- The only earth connection of a transformer's core. It runs from the upper yoke to the steel clamp beside it and in normal service carries no more than a small charging current.
- Datum: the clamp's top face (z = 0) and the middle of the clamp's width (x = 0, toward the core positive).
- On the clamp stands an M8 nut at x = 0, its top at z = 6.5. The bolt's washer is 16 across.
- In the yoke, sheets can be parted at x = 65. On the clamp's side of that joint they reach up to z = 0, and on the far side to z = 10.
- The clamping studs press the sheets together with about 0.2 MPa.
- The strap goes in from above, before the studs are tightened.
- A bracket on the clamp begins 15 from the strap's centre line.
- Dry room; 300 a year.

The yoke end has to slip between core sheets, so the strap must be thin. I use copper 0.5 thick, which parts the stack by no more than that and bends easily to where the nut and the joint come to stand.

It is 20 wide. That covers the 16 mm washer and leaves 5 mm to the bracket. The section of 10 mm² is ample for a charging current.

One leg points down and reaches 25 mm in between the sheets. The clamping pressure holds it there with 0.2 x 20 x 25 = 100 N, so the yoke needs no hole or screw, either of which could bridge its sheets. The other end lies flat on the nut, with a 9 mm hole for the M8 bolt. Between them the strap rises by about 5 mm.

It is cut flat and folded with inside bends of R1. At 300 a year a press tool would not pay.

CAD program (OpenSCAD, mm):

```openscad
// Earth strap. Here the clamp's top face lies at z = 780 and the middle of its width at x = -185; the core is toward +x.

$fn = 96;
eps = 0.01;

PACKETS = [[172, 140], [216, 130], [240, 120], [264, 100], [292, 80]];  // stack up to this step, width of its sheets
TUBE_H = 100;
CLAMP_X = 185;
UPPER_CLAMP_Z = 730;
CLAMP_TOP = UPPER_CLAMP_Z + TUBE_H / 2;
STRAP_W = 20;
STRAP_T = 0.5;
STRAP_R = 1;
STRAP_TOP = 792;
STRAP_END_Z = 755;
STRAP_X = -(PACKETS[2][0] + STRAP_T) / 2;
STRAP_FLAT = 14;
STRAP_KNEE_X = -150;
CLEARANCE_M8 = 9;
WELD_NUT_M8_H = 6.5;  // DIN 929: height

function unit(v) = v / norm(v);
function left(v) = [-v.y, v.x];
function turned(v, a) = [v.x * cos(a) - v.y * sin(a), v.x * sin(a) + v.y * cos(a)];

// The line at distance d to the left of a centre line whose corners are rounded with that radius.
function side(points, radius, d) =
    let (last = len(points) - 1,
         normals = [for (i = [0 : last - 1]) left(unit(points[i + 1] - points[i]))])
    [
        points[0] + d * normals[0],
        for (i = [1 : last - 1])
            let (n = normals[i - 1],
                 m = normals[i],
                 turn = atan2(n.x * m.y - n.y * m.x, n * m),
                 r = sign(turn) * radius,
                 centre = points[i] + r * (n + m) / (1 + n * m),
                 steps = ceil($fn * abs(turn) / 360))
            for (k = [0 : steps])
                centre - (r - d) * turned(n, turn * k / steps),
        points[last] + d * normals[last - 1]
    ];

// The edge view of a strip that is bent along a centre line, with that inner radius.
module bent(points, thickness, radius) {
    upper = side(points, radius + thickness / 2, thickness / 2);
    lower = side(points, radius + thickness / 2, -thickness / 2);
    polygon(concat(upper, [for (i = [len(lower) - 1 : -1 : 0]) lower[i]]));
}

STRAP_Z = CLAMP_TOP + WELD_NUT_M8_H;
STRAP_LINE = [
    [-CLAMP_X - STRAP_FLAT, STRAP_Z + STRAP_T / 2],
    [STRAP_KNEE_X, STRAP_Z + STRAP_T / 2],
    [STRAP_X - STRAP_FLAT, STRAP_TOP],
    [STRAP_X, STRAP_TOP],
    [STRAP_X, STRAP_END_Z]
];

difference() {
    rotate([90, 0, 0])
        linear_extrude(height = STRAP_W, center = true)
            bent(STRAP_LINE, STRAP_T, STRAP_R);
    translate([-CLAMP_X, 0, STRAP_Z - eps])
        cylinder(h = STRAP_T + 2 * eps, d = CLEARANCE_M8);
}
```
